We need the top of a robot's pedestal, 50 a year. It closes a vertical mild steel pipe, 406.4 mm outside with a 9.5 mm wall, and the robot's foot stands on it.

Measure everything from the pipe's axis. The foot is 300 mm square with corners cut 13 mm. It is held by four M12 screws from above at (±125, ±125) and located by two 8 mm pins at (-134, -85) and (134, 85), each 12 mm deep in your part. The foot must sit flat, or the whole robot leans.

A motor unit that just fits a 260 mm circle has to pass down through the middle for service; the foot's own opening is 265 mm. The robot can tip on its foot with 3,300 N m. Indoor use. The pipe will be cut to suit your height.

The disc has to carry the whole foot, let the motor through and stay flat after it joins the pipe. I make it from S235, which welds to the pipe: a plasma-cut ring, turned to 424 mm outside and 264 mm inside, 20 mm thick. The foot's cut corners reach 203 mm from the axis, so they are fully supported, and the rim stands 8.8 mm outside the pipe, room for a fillet weld.

Tipping across the 250 mm square pulls each of two screws with 3,300 / (2 × 0.25) = 6.6 kN. M12 threads through the full 20 mm take that easily. They lie inside the pipe, clear of the weld.

Welding warps a ring, so the top is left thick, then ground flat, drilled and reamed on the finished pedestal. The pin holes are blind, 12 mm deep and 0.02 mm under size, so that the pins press in. Both edges of the rim have a 1 mm chamfer.

CAD program (CadQuery, mm):

```python
"""Top disc."""

import cadquery as cq

TIGHT = 0.02  # a dowel's hole is reamed this much under where it is pressed in

DISC_D, DISC_T = 424, 20
DISC_HOLE = 264
FOOT_BOLTS = (250, 250)
FOOT_DOWELS, DOWEL_D, FOOT_DOWEL_L = [(-134, -85), (134, 85)], 8, 24  # a round and a diamond pin

disc = (
    cq.Workplane("XY")
    .circle(DISC_D / 2)
    .extrude(DISC_T)
    .edges()
    .chamfer(1)
    .faces(">Z")
    .workplane(origin=(0, 0, DISC_T))
    .hole(DISC_HOLE)
)

# foot bolts
disc = (
    disc.faces(">Z")
    .workplane(origin=(0, 0, DISC_T))
    .rarray(*FOOT_BOLTS, 2, 2)
    .hole(12)
)

# foot dowels
disc = (
    disc.faces(">Z")
    .workplane(origin=(0, 0, DISC_T))
    .pushPoints(FOOT_DOWELS)
    .hole(DOWEL_D - TIGHT, FOOT_DOWEL_L / 2)
)

# drill points
point_r, point_depth = (DOWEL_D - 0.2) / 2, 2.4
drill_point = cq.Solid.makeCone(
    point_r, point_r - point_depth, point_depth, cq.Vector(0, 0, 0), cq.Vector(0, 0, -1)
)
drill_points = (
    cq.Workplane("XY", origin=(0, 0, DISC_T - FOOT_DOWEL_L / 2))
    .pushPoints(FOOT_DOWELS)
    .eachpoint(lambda loc: drill_point.moved(loc), useLocalCoordinates=True)
)

result = disc.cut(drill_points)
```
